A small servo motor rolls a robot's forearm through a spur pair; this is the gear on the motor. Depths are in mm from the motor's flange face.

- Shaft: 9 diameter, from 3 to 18.5 deep, with a 3 mm key and an M4 thread in its end.
- Mating wheel: 83 teeth, module 1, at 52.5 centre distance, teeth from 9.8 to 17.8 deep.
- The pocket round the gear is 30 across and ends 28.7 deep, screw head included.
- Peak torque 4.2 N m at up to 4,200 rpm, in an oil bath, both ways.
- Yearly need: 3,000.

At 52.5 mm the pair has 105 teeth, so mine has 22. Its root circle is 19.5, large enough to put the teeth straight over the 9 mm shaft. That keeps the tooth force close to the motor's bearing.

Even at the relief groove where the keyway ends, 3.5 mm of steel remains under the teeth. They run from 9 to 24 deep, past both sides of the wheel. A short hub of 18 toward the motor lies below the root, so the hob runs out over it. The end wall takes an M4 screw that draws the gear home; its 4 mm head ends at 28, just inside the pocket.

The tooth force is 4.2 / 0.011 = 380 N, or about 145 MPa at the root over the wheel's 8 mm. I use 16MnCr5, turned, hobbed and case-hardened against wear. The bore is ground afterwards to 9.02, to run true.

The part in FreeCAD (millimetres):

```python
"""J4 pinion."""

import math
import FreeCAD as App
import Part
from FreeCAD import Vector

CLEAR = 4.5  # diameter
LEAD = 0.5  # lead-in chamfer
BACKLASH = 0.08  # off each tooth's thickness, in modules
KEY_RISE = 1.4  # DIN 6885 keyways
ORIGIN = Vector(0, 0, 0)
AXIS = Vector(0, 0, 1)

# Motor
shaft = 9
shoulder = 3
reach = 18.5
key = 3

# Pinion
module = 1
count = 22
face = 15
end = -24
hub = 18


def polar(r, angle, z=0):
    return Vector(r * math.cos(math.radians(angle)), r * math.sin(math.radians(angle)), z)


def tip_d(module, count):
    return module * (count + 2)


def pinion_profile():
    """Half section in the XZ plane, with its lead-in chamfers."""
    top, floor = end + face, -reach - 1
    draw_r, tip_r, hub_r = CLEAR / 2, tip_d(module, count) / 2, hub / 2
    bore_r = (shaft + 0.02) / 2
    relief_r = (shaft + 2 * KEY_RISE + 0.6) / 2
    points = [
        (draw_r, end),
        (tip_r - LEAD, end), (tip_r, end + LEAD),
        (tip_r, top - LEAD), (tip_r - LEAD, top),
        (hub_r, top),
        (hub_r, -shoulder - LEAD), (hub_r - LEAD, -shoulder),
        (bore_r + LEAD, -shoulder), (bore_r, -shoulder - LEAD),
        (bore_r, floor + 2 + LEAD), (bore_r + LEAD, floor + 2),
        (relief_r, floor + 2),
        (relief_r, floor),
        (draw_r, floor),
    ]
    points.append(points[0])
    return Part.Face(Part.makePolygon([Vector(x, 0, z) for x, z in points]))


def tooth_gap(module, count, z):
    """The gap that follows the tooth on +x; involute flanks of 20 degrees."""
    pitch_r, pressure = module * count / 2, math.radians(20)
    base_r, root_r, tip_r = pitch_r * math.cos(pressure), pitch_r - 1.25 * module, pitch_r + module

    def half_tooth(r):
        roll = math.acos(min(base_r / r, 1))
        return math.degrees((math.pi / 2 - BACKLASH) / count + math.tan(pressure) - pressure - math.tan(roll) + roll)

    radii = (root_r, pitch_r, tip_r)
    near = [polar(r, half_tooth(r), z) for r in radii]
    far = [polar(r, 360 / count - half_tooth(r), z) for r in radii]
    outer = polar(tip_r + 0.6, 180 / count, z)
    return Part.Face(Part.Wire([
        Part.Arc(*near).toShape(),
        Part.LineSegment(near[2], outer).toShape(),
        Part.LineSegment(outer, far[2]).toShape(),
        Part.Arc(*far[::-1]).toShape(),
        Part.LineSegment(far[0], near[0]).toShape(),
    ]))


def teeth(module, count, z0, z1):
    """The tooth gaps to cut from a blank between two heights."""
    gap = tooth_gap(module, count, z0).extrude(Vector(0, 0, z1 - z0))
    return [gap.rotated(ORIGIN, AXIS, i * 360 / count) for i in range(count)]


def keyway(bore, width, z0, z1):
    return Part.makeBox(bore / 2 + KEY_RISE, width, z1 - z0, Vector(0, -width / 2, z0))


gear = pinion_profile().revolve(ORIGIN, AXIS, 360)
gear.rotate(ORIGIN, AXIS, 180 / count)  # the seam falls in a tooth gap and in the keyway
gear = gear.cut(teeth(module, count, end, end + face))
gear = gear.cut(keyway(shaft, key, -reach, -shoulder))

result = gear
Part.show(result)
```
